Glass vessels hang in a water bath, each under a loose ring. An empty vessel wants to float with about 8 N. Design the catch that holds the ring down; two share each vessel, and the analyst turns them aside by hand to lift the vessel out.

Heights are from the plate on which the ring lies. The ring is 134 mm across and 8 high, with its top edge rounded to 2.5. The catch turns on a shoulder screw, 4 mm across, 78 mm from the vessel's centre. The screw's head is 6 across and 2.8 high, with its underside at 16. A stack of disc springs, 8 across, presses the catch up against that head with 70 N; its top is at 5.5. A moving frame comes down to 22.

Expect warm vapour and dilute acid. We need 2,400 a year.

The catch must reach over the ring, turn clear of it and stay where it is left. I mill it from acetal, which slides on the screw without grease and doesn't rust.

Between springs and screw head there is room for 10.5 mm of material. The body goes on past the head to a total height of 15, so the head sits in a 6.2 mm recess and fingers get something to hold. Its top is then at 20.5, which leaves 1.5 under the frame.

The nose is 9 wide and reaches 14 from the screw, 3 past the ring's edge. Its underside is at 8.5, so it passes over the ring with 0.5 to spare. Below it, a round boss 9 across and 3 high stands beside the ring and meets the springs. Turned aside, the catch clears the ring by 6.5.

The spring force presses on the ring of material under the head: 70 / 15 mm² = 4.7 MPa, which is little for acetal.

The model, in CadQuery:

```python
"""Clip. Swings over the ring and keeps the vessel from floating. z = 0 is the underside of the boss, 5.5 above the plate."""

import cadquery as cq

CLIP_W = 9
CLIP_NOSE = 14
CLIP_BOSS = 3
CLIP_PIN = 4
CLIP_HEAD = 6
CLIP_SINK = 4.5
CLIP_H = 15  # stays 1.5 under the moving frame at its lowest

boss = cq.Workplane("XY").circle(CLIP_W / 2).extrude(CLIP_BOSS)

clip = (
    cq.Workplane("XY", origin=(0, 0, CLIP_BOSS))
    .moveTo(0, -CLIP_W / 2)
    .lineTo(CLIP_NOSE, -CLIP_W / 2)
    .lineTo(CLIP_NOSE, CLIP_W / 2)
    .lineTo(0, CLIP_W / 2)
    .threePointArc((-CLIP_W / 2, 0), (0, -CLIP_W / 2))
    .close()
    .extrude(CLIP_H - CLIP_BOSS)
    .edges("|Z and >X")
    .fillet(2)
    .union(boss)
    .faces(">Z")
    .workplane(origin=(0, 0, CLIP_H))
    .cboreHole(CLIP_PIN + 0.1, CLIP_HEAD + 0.2, CLIP_SINK)
)

result = clip
```
